- Carries the small magnet that tells a cart's steering sensor which way the axle points. It turns with the steering pivot.
- Datum: the top face of the pivot, which is steel.
- Seat: a round pocket in the pivot, 16 mm in diameter and 8 mm deep.
- Magnet: 6 mm in diameter, 3 mm high, magnetised across its diameter. Its top must be level with the datum, on the pivot's axis.
- The sensor sits 2 mm above. Steel close to the magnet would draw its field away, so at least 5 mm is wanted all round and below.
- No load beyond its own weight; slow turning. The magnet's angle doesn't matter, because zero is taught afterwards.
- Closed, dry housing. 40 a year.

The holder is really a spacer that the magnetic field doesn't notice. Aluminium is non-magnetic and easy to turn, and 6061-T6 is sold as 15.875 mm bar. That size drops into the 16 mm pocket with about 0.06 mm all round, enough for a film of glue, so the outside needs no machining.

It is 8 mm long and fills the pocket to the top. The magnet's recess is 6.1 mm in diameter and 3 mm deep, which puts the magnet level with the pivot's face and leaves 5 mm of aluminium beneath it. Sideways, the steel is (16 - 6) / 2 = 5 mm away.

The recess is turned with the bar's outside held in a collet, which keeps it on the axis; facing the end in the same clamping keeps the two square. There is no flat or key, since the angle is taught later. With no load to carry, glue holds both joints.

CAD program (FreeCAD, mm):

```python
"""Magnet holder. Aluminium, to keep the pivot's steel 5 mm from the sensor's magnet. z = 0 is its foot, 8 mm below the pivot's top face."""

import FreeCAD as App
import Part
from FreeCAD import Vector

MAGNET = (6, 3)
HOLDER = (15.875, 8)

holder = Part.makeCylinder(HOLDER[0] / 2, HOLDER[1])
bore = Part.makeCylinder((MAGNET[0] + 0.1) / 2, MAGNET[1], Vector(0, 0, HOLDER[1]), Vector(0, 0, -1))

result = holder.cut(bore)
Part.show(result)
```
